Each pair of splayed landing legs on a 64 kg drone needs a tie that stops the legs from spreading.

- At each end it enters a clamp with a 20.4 mm bore, whose bottom lies 170.4 mm from the aircraft's middle.
- M4 bolts cross the clamps fore and aft, 142 and 158 mm from the middle on both sides.
- A hard landing pulls the tie with up to 1.6 kN.
- The front tie also carries a launcher of 8 kg in two 20 mm clamps, 52 mm either side of the middle. At 17 g that is 0.67 kN on each clamp, if nothing else helps.
- Outdoors, in rain and mud.
- Needed: 100 a year, the same part front and rear.

The clamps ask for a 20 mm round, and the load is a pull plus bending from the launcher. Stock 6061 tube with a 1.5 mm wall suits both; it only has to be sawn and drilled in a jig.

The length is 340 mm, so each end stops 0.4 mm short of its clamp's bottom and the bolts set the position. Four 4.5 mm holes take the M4 bolts.

The launcher bends the tube with 670 × 90 = 60 N·m, which gives 160 MPa on a section modulus of 375 mm³. The pull adds 1,600 / 87 = 18 MPa. The sum of 178 MPa stays under the yield of about 240. Two bolts at each end share the pull over four wall faces: 1,600 / 24 = 67 MPa of bearing pressure.

The model, in CadQuery:

```python
"""Cross tube."""

import math
import cadquery as cq

CLEAR = {2.5: 2.9, 3: 3.4, 4: 4.5, 5: 5.5, 6: 6.6}
CROSS_HOLE = CLEAR[4]
SKID_X = 256
LEG_SPLAY = 13.5
CROSS_D = 20
GEAR_WALL = 1.5
CROSS_STATION = 300
SPLAY = math.radians(LEG_SPLAY)
CROSS_X = SKID_X - CROSS_STATION * math.sin(SPLAY)
CROSS_STOP = 16
CROSS_BOLT = (28, 44)

CROSS_HALF = round(CROSS_X - CROSS_STOP, 1)
CROSS_BOLTS = [s * (CROSS_X - x) for s in (-1, 1) for x in CROSS_BOLT]


def drilled_tube(d, wall, low, high, bolts=()):
    tube = (
        cq.Workplane("XY")
        .workplane(offset=low)
        .circle(d / 2)
        .circle(d / 2 - wall)
        .extrude(high - low)
    )
    if bolts:
        holes = (
            cq.Workplane("XZ")
            .pushPoints([(0, z) for z in bolts])
            .circle(CROSS_HOLE / 2)
            .extrude(d, both=True)
        )
        tube = tube.cut(holes)
    return tube


result = drilled_tube(CROSS_D, GEAR_WALL, -CROSS_HALF, CROSS_HALF, CROSS_BOLTS)
```
